- A removable lid over a vehicle's battery and its power box; opened for service by hand.
- Opening: 480 × 1,460 mm, corner radius 10 mm. Datum: its centre.
- A 20 mm lip runs round inside the opening, with M5 threads at x ±229 and y ±230 and ±690.
- A foam seal on the lip must be squeezed from 6 to 4 mm.
- Two flush handles are fitted: cup 92 × 50 mm, four M4 screws on 106 × 62 mm.
- Load: a person, 1 kN anywhere. Stands are never set down here.
- Nothing may stick out above the deck, 20 mm over the lip.
- Rain, IP54. Twelve a year.

Weight in the hand decides the material. In steel, a 6 mm lid of this size weighs 32 kg; in 5052 aluminium it is 11 kg, and the alloy stands rain well under paint.

The sheet measures 474 × 1,454 mm, so there is 3 mm of play all round. A person in the middle of the 440 mm span, carried by about 300 mm of its length, causes 61 MPa, well under the alloy's yield of some 190 MPa.

Eight countersunk screws along the long edges press the foam. With the squeezed seal the lid's top is 10 mm above the lip, half the height allowed.

The handles sit 117 mm from either end, so two people can lift it level. Their cups drop into cut-outs of 93 × 51 mm, and the 6 mm sheet is thick enough to tap M4 for their screws. Everything is laser-cut, then countersunk and tapped.

The model, in FreeCAD:

```python
"""Long hatch."""

import FreeCAD as App
import Part
from FreeCAD import Vector


def grid(width, height, x=0, y=0):
    return [(x + i * width / 2, y + j * height / 2) for i in (-1, 1) for j in (-1, 1)]


def both(*values):
    return sorted({sign * v for v in values for sign in (-1, 1)})


FREE = {3: 3.4, 4: 4.5, 5: 5.5, 6: 6.6, 8: 9, 10: 11, 12: 13.5, 16: 17.5, 20: 22}  # ISO 273 medium
SUNK_HEAD = {5: 11.2, 10: 22.4}  # ISO 10642
HATCH_W = 480
HATCH_T = 6
HATCH_GAP = 3
LONG_HATCH_L = 1460
HATCH_SCREW_X, HATCH_SCREW_END = 229, 40
HANDLE_CUP = (92, 50)
HANDLE_FROM_END = 120
HANDLE_SCREWS = grid(106, 62)


def moved(points, x, y):
    return [(x + a, y + b) for a, b in points]


def around(pattern, centres):
    return [p for centre in centres for p in moved(pattern, *centre)]


def hatch_screws(length):
    last = length / 2 - HATCH_SCREW_END
    return [(x, y) for x in both(HATCH_SCREW_X) for y in both(last / 3, last)]


def circles(by_size):
    """Round holes: {diameter: places}."""
    return [
        Part.makeCylinder(d / 2, HATCH_T, Vector(x, y, 0))
        for d, places in by_size.items()
        for x, y in places
    ]


def handles(length):
    return [(0, y) for y in both(length / 2 - HANDLE_FROM_END)]


def rounded_plate(width, height, radius, x=0, y=0):
    """Plate of the hatch's thickness with rounded corners, centred on x, y."""
    box = Part.makeBox(width, height, HATCH_T, Vector(x - width / 2, y - height / 2, 0))
    corners = [e for e in box.Edges if e.BoundBox.ZLength > HATCH_T / 2]
    return box.makeFillet(radius, corners)


length = LONG_HATCH_L

lid = rounded_plate(HATCH_W - 2 * HATCH_GAP, length - 2 * HATCH_GAP, 8)

cuts = [rounded_plate(HANDLE_CUP[0] + 1, HANDLE_CUP[1] + 1, 6, *at) for at in handles(length)]
cuts += circles({4: around(HANDLE_SCREWS, handles(length)), FREE[5]: hatch_screws(length)})

# 90 degree countersinks: as deep as the radius shrinks
hole_r, head_r = FREE[5] / 2, SUNK_HEAD[5] / 2
sink = head_r - hole_r
for x, y in hatch_screws(length):
    cuts.append(Part.makeCone(hole_r, head_r, sink, Vector(x, y, HATCH_T - sink)))

for tool in cuts:
    lid = lid.cut(tool)

result = lid.removeSplitter()
Part.show(result)
```
